Inside a 16 A, 400 V plug, one insulating part (20,000 a year) carries three fuses and five cable terminals, keeps poles 5.5 mm apart in air and 8 mm over surfaces, and bears the heat of about 10 W. From the box's floor under the fuses' middle, its supports end at z = 7, with screw bosses at x = ±6.5; fuses of 8.5 x 31.5 mm lie lengthwise at x = 0 and ±13, z = 23.8, in clips screwed down at y = ±12.6, z = 10. Steel terminal cages, 7.3 mm wide and 6.5 mm long, stand at 9.2 mm pitch at y = -34, round 1 mm copper bars with undersides at z = 9, three of which run under the nearer clips; neutral and earth wires pass at x = ±21.6, a shield is screwed on at x = ±13.8, y = -41, z = 22, and the room is 47.4 mm wide, 42 mm high and runs from y = -43.7 to 23.9.

Live clips and bars rest on this part, close to hot fuses, so I mould it in flame-retardant nylon with 30% glass, which stays stiff when warm.

A 2 mm deck carries the bars. Pads 1 mm high lift the far clips level with those on the bars.

At 13 mm pitch the fuses are only 4.5 mm apart, so barriers 23 mm high stand between the phases. They end 4 mm above the fuses and make the path over them about 8 mm. Each is interrupted for 12 mm in the middle, where a driver reaches the mounting screws.

End stops 33 mm apart leave a fuse 1.5 mm of room, and saddles keep it from being pushed too deep. Low walls guide the neutral and earth wires past.

The terminal pockets are 7.6 mm wide, 0.15 mm a side over the cages, so a cage can't turn with its screw. Their round noses lead the cores in. Ledges carry each bar's tip and leave 4 mm between them for the core. The pockets' outer walls reach down to the box's floor, which meets its sides in a 0.8 mm radius: square feet would ride up on it by about 0.1 mm and hold the deck off its supports, so their outer bottom edges have a 0.5 mm chamfer.

The mould parts at the deck: barriers rise from one half, screw bosses from the other.

CAD program (CadQuery, mm):

```python
"""Fuse carrier. About the middle of the fuses, with the deck at z = 0."""

import cadquery as cq

FLOOR = 3
DRAFT = 0.5
FUSE_D, FUSE_L, CAP_L, FUSE_PITCH, FUSE_Y = 8.5, 31.5, 6.3, 13, -44
DECK_Z, DECK_T, DECK_W, FUSE_UP, FUSE_ROOM = 12, 2, 46.8, 13.8, 33
PHASES = {"L1": -FUSE_PITCH, "L2": 0, "L3": FUSE_PITCH}
CLIP_Y = (FUSE_L - CAP_L) / 2
BARRIERS, BARRIER_H = (-FUSE_PITCH / 2, FUSE_PITCH / 2), 23
TERMINAL_PITCH = 9.2
TERMINAL_Y = -78
TERMINALS = {net: n * TERMINAL_PITCH for n, net in enumerate(("N", *PHASES, "PE"), -2)}
WALLS, NOSE_Y = [n * TERMINAL_PITCH for n in (-1.5, -0.5, 0.5, 1.5)], TERMINAL_Y - 7
SHIELD_Z = 25
STRIP_T = 1
LINK_BAR_L = 9
CLIP_TAB = (5.8, 8)
CAGE_W = 6.5
SMALL_L, SMALL_PILOT, SMALL_CLEAR, SMALL_BOSS = 8, 1.85, 2.4, 5.2  # for 2.2 tapping screws


def posts(places, size, z0, z1, draft=DRAFT):
    """Bosses (size: a diameter) or ribs (size: width, length) that narrow from z0 to z1."""
    section = cq.Workplane("XY", origin=(0, 0, z0)).pushPoints(places)
    section = section.rect(*size) if isinstance(size, tuple) else section.circle(size / 2)
    return section.extrude(z1 - z0, taper=draft)


row, nose, stop = TERMINAL_Y - FUSE_Y, NOSE_Y - FUSE_Y, FUSE_ROOM / 2 + 0.65
front, back, shield, foot = row + CAGE_W / 2 + 0.25, CLIP_Y + CLIP_TAB[1] + 0.5, SHIELD_Z - DECK_Z, FLOOR - DECK_Z
channel, bend = FUSE_PITCH + 6, row + 8
clips, noses = [(x, y) for x in PHASES.values() for y in (-CLIP_Y, CLIP_Y)], [(x, nose) for x in WALLS]

slant = (  # walls that part the outer phases' bars from neutral and earth
    cq.Workplane("XY")
    .polyline([(channel + 0.5, -stop), (channel - 1.1, -stop), (WALLS[3] - 0.8, bend), (WALLS[3] + 0.8, bend)])
    .close()
    .extrude(shield, taper=DRAFT)
)
edge = DECK_W / 2 - 0.08  # the feet's outer edge, less their draft
bevel = (  # 0.5 chamfer that clears the rounding between the box's floor and side
    cq.Workplane("XZ")
    .polyline([(edge - 1, foot - 0.5), (edge + 0.5, foot - 0.5), (edge + 0.5, foot + 1)])
    .close()
    .extrude(50, both=True)
)
p = (
    posts([(0, (front + back) / 2)], (DECK_W, back - front), 0, -DECK_T)
    .union(posts([(x, CLIP_Y + 2.5) for x in PHASES.values()], (CLIP_TAB[0], CLIP_TAB[1] + 3), 0, STRIP_T, 0))  # the supply clips stand as high as those on the bars
    .union(posts([(x, (back + 6) / 2) for x in BARRIERS], (1.4, back - 6), 0, BARRIER_H))  # barriers between the phases
    .union(posts([(x, -(stop + 6) / 2) for x in BARRIERS], (1.4, stop - 6), 0, BARRIER_H))
    .union(posts([(x, y) for x in BARRIERS for y in (-stop, stop)], (6.6, 1.3), 0, BARRIER_H))  # end stops of the fuses
    .union(posts([(x * (channel - 1.15), y) for x in (-1, 1) for y in (-stop, stop)], (3.3, 1.3), 0, shield))
    .union(posts([(x, 0) for x in PHASES.values()], (1.4, 10), 0, STRIP_T + FUSE_UP - FUSE_D / 2 - 0.2))  # saddles, so that no fuse is pushed past its seat
    .union(posts([(-channel, 0), (channel, 0)], (1, 2 * stop), 0, 5))  # channels for neutral and earth
    .union(slant)
    .union(slant.mirror("YZ"))
)
for xs, end in ((WALLS[1:3], -stop), (WALLS[::3], bend + 0.3)):
    p = p.union(posts([(x, (nose + end) / 2) for x in xs], (1.6, end - nose), 0, shield))
for height in (shield, foot):  # pockets of the terminals, with round noses that lead the cores in
    p = (
        p.union(posts([(x, (nose + front) / 2 + 0.5) for x in WALLS], (1.6, front - nose + 1), 0, height))
        .union(posts([(x * (DECK_W / 2 - 0.6), row - 1.2) for x in (-1, 1)], (1.2, 13), 0, height))
        .union(posts(noses, 4.6, 0, height))
    )
p = (
    p.union(posts([(0, front + 0.7)], (DECK_W, 1.4), 0, foot))
    .union(posts([(x + side * 3.1, row - 4.6) for x in TERMINALS.values() for side in (-1, 1)], (2.2, 2.2), 0, foot))  # ledges under the bars' tips
    .union(posts([(x * (WALLS[3] + 2.1), row + LINK_BAR_L + 0.8) for x in (-1, 1)], (2.8, 1.2), 0, STRIP_T, 0))  # stops behind the link bars
    .cut(posts(noses, SMALL_PILOT, shield, 0))
    .cut(posts(noses, SMALL_CLEAR, foot, 0))
    .union(posts(clips, SMALL_BOSS, -DECK_T, -SMALL_L))
    .cut(posts(clips, SMALL_PILOT, STRIP_T, -SMALL_L, 0))
    .cut(posts([(x, 0) for x in BARRIERS], SMALL_CLEAR, 0, -DECK_T, 0))
    .cut(bevel)
    .cut(bevel.mirror("YZ"))
)

result = p
```
